A gearhead steers the drive wheel of a pallet truck through this pinion, 90° to each side. It meshes with a ring gear of module 2.5 with 110 teeth, 20° pressure angle and a 20 mm face, whose teeth are cut 0.22 mm thin; the centres are 165 mm apart. The gearhead's shaft points down: 20 mm across and 21.5 mm long below a 25 mm shoulder, which lies 1 mm above the ring's upper face. It has a 6 x 6 x 18 mm key that stands 2.5 mm proud, and an M6 thread in its end for a retaining screw and washer. The pinion passes 38 N·m steadily and 80 N·m at peak. We need 200 a year.

The centres settle the tooth count: 2 × 165/2.5 − 110 = 22, which gives a ratio of 5:1. I turn the blank from C45, ream it to 20 mm, hob the teeth and broach the keyway.

The face is 22 mm wide. It covers the ring's 20 mm with 1 mm to spare on each side, and stands 0.5 mm past the shaft's end so that the washer clamps the gear and not the shaft.

At peak the tooth force is 80/0.0275 = 2.9 kN. With a form factor of 0.33, root stress is 2,900/(20 × 2.5 × 0.33) = 176 MPa, which C45 carries without hardening. The key's proud flank sees 8 kN on 18 × 2.5 mm, or 178 MPa.

The keyway reaches 12.8 mm from the axis, 0.3 mm above the key, and leaves 11.6 mm to the tooth roots. The teeth are 0.22 mm thin, like the ring's, which gives the pair 0.44 mm of backlash.

CAD program (FreeCAD, mm):

```python
"""Steering pinion."""

import FreeCAD as App
import Part
from FreeCAD import Vector
from math import acos, cos, degrees, radians, sin, tan

MODULE = 2.5
PINION_TEETH = 22
BACKLASH = 0.22
RING_W = 20
GEARHEAD_SHAFT = 20
KEY_W = 6


def polar(radius, angle):
    return Vector(radius * cos(radians(angle)), radius * sin(radians(angle)), 0)


def block(x, y, z):
    """A box between two values on each axis."""
    return Part.makeBox(x[1] - x[0], y[1] - y[0], z[1] - z[0], Vector(x[0], y[0], z[0]))


def gear_outline(teeth):
    """Involute spur teeth, 20 degrees, with a tooth on +x."""
    pitch_r = MODULE * teeth / 2
    base_r, root_r, tip_r = pitch_r * cos(radians(20)), pitch_r - 1.25 * MODULE, pitch_r + MODULE
    involute = lambda r: degrees(tan(acos(base_r / r)) - acos(base_r / r))
    half = lambda r: 90 / teeth - degrees(BACKLASH / 2 / pitch_r) + involute(pitch_r) - involute(max(r, base_r))
    low_r = max(base_r, root_r)
    edges = []
    for k in range(teeth):
        mid = 360 * k / teeth
        right = [polar(r, mid - half(r)) for r in (low_r, pitch_r, tip_r)]
        left = [polar(r, mid + half(r)) for r in (tip_r, pitch_r, low_r)]
        root_right = polar(root_r, mid - half(root_r))
        root_left = polar(root_r, mid + half(root_r))
        next_root = polar(root_r, mid + 360 / teeth - half(root_r))
        if root_r < base_r:
            edges.append(Part.LineSegment(root_right, right[0]).toShape())
        edges.append(Part.Arc(*right).toShape())
        edges.append(Part.Arc(right[-1], polar(tip_r, mid), left[0]).toShape())
        edges.append(Part.Arc(*left).toShape())
        if root_r < base_r:
            edges.append(Part.LineSegment(left[-1], root_left).toShape())
        edges.append(Part.Arc(root_left, polar(root_r, mid + 180 / teeth), next_root).toShape())
    return Part.Face(Part.Wire(edges))


PINION_W = RING_W + 2
KEY_SEAT = GEARHEAD_SHAFT / 2 - 3.5
PINION_KEYWAY = KEY_SEAT + KEY_W + 0.3


def make_steering_pinion():
    pinion = gear_outline(PINION_TEETH).extrude(Vector(0, 0, PINION_W))
    pinion = pinion.cut(Part.makeCylinder(GEARHEAD_SHAFT / 2, PINION_W))
    pinion = pinion.cut(block((0, PINION_KEYWAY), (-KEY_W / 2, KEY_W / 2), (0, PINION_W)))
    return pinion


result = make_steering_pinion()
Part.show(result)
```
